This is the upright wall of a chiller's bath, 1,500 a year, for water or water-glycol at -10 to +80 °C and room pressure, with at least 2.5 L up to a full mark 140 mm above the floor plate, where immersed parts take up about 0.3 L. It is welded between that floor and a rim plate whose underside is 165 mm higher; an evaporator inside reaches 82.2 mm from the axis, and outside, 10 mm of insulation must fit within a 204 mm circle between fixing screws. Two 9.53 mm pipes join it radially, the drain 7 mm and the overflow 149.5 mm above the floor, at 303° and 77° anticlockwise from the right as seen from above. The rim carries the hose ports, and a 100 N pull on a hose brings 9.2 N·m into the wall's rear top edge over a width of 93 mm.

A round wall needs one seam and has no corners where liquid stands, so the shell is a cylinder. The blank is laser cut from 1.5 mm 304, rolled, TIG welded and passivated. 304 resists water and glycol and welds to the floor and rim.

The outside diameter is 170 mm, which leaves an 83.5 mm inside radius and 1.3 mm beside the evaporator. To the full mark that holds π × 8.35² × 14 cm = 3.07 L, or about 2.8 L after the immersed parts. With insulation it measures 190 mm, inside the 204 mm circle.

The two pipe holes are 9.7 mm, so the pipes slip in with less than 0.1 mm all round for welding. The drain hole's edge is 2 mm above the floor, so most of the bath runs out. The overflow hole begins nearly 5 mm above the full mark, so a full bath doesn't run out.

The hose pull is the hard load. Taken by the wall over those 93 mm, it bends the sheet to 6 × 9,200 / (93 × 1.5²) = 264 MPa near the rim, against about 210 MPa at yield, so the wall as drawn is too thin and can stay bent. Before it is made, the sheet must go to 2 mm, inward from the same outside diameter. That brings 148 MPa, and leaves 0.8 mm beside the evaporator and about 2.7 L. The stress can peak locally, so the pull still has to be tested.

CAD program (CadQuery, mm):

```python
"""Tank shell."""

import cadquery as cq

HALF = 113
CHASSIS_T = 1.5
DECK_Z = 288
DECK_TOP = DECK_Z + CHASSIS_T
OVERFLOW_Z = 452.5
TANK_R = 85
SHELL_T = 1.5
PLATE_T = 2
FOAM = 10
TRAY_T = 1.5
TRAY_FLOOR = DECK_TOP + TRAY_T
TANK_Z = TRAY_FLOOR + FOAM + PLATE_T
RIM_Z = 470
SHELL_TOP = RIM_Z - PLATE_T
DRAIN_Z = 310
DRAIN_ANGLE = 303
OVERFLOW_ANGLE = 77

TANK_STUBS = [(DRAIN_ANGLE, DRAIN_Z - TANK_Z), (OVERFLOW_ANGLE, OVERFLOW_Z - TANK_Z)]
SHELL_H = SHELL_TOP - TANK_Z
STUB_HOLE = 9.7

part = cq.Workplane("XY").circle(TANK_R).circle(TANK_R - SHELL_T).extrude(SHELL_H)
for angle, z in TANK_STUBS:
    hole = cq.Workplane("YZ").center(0, z).circle(STUB_HOLE / 2).extrude(HALF)
    part = part.cut(hole.rotate((0, 0, 0), (0, 0, 1), angle))

result = part
```
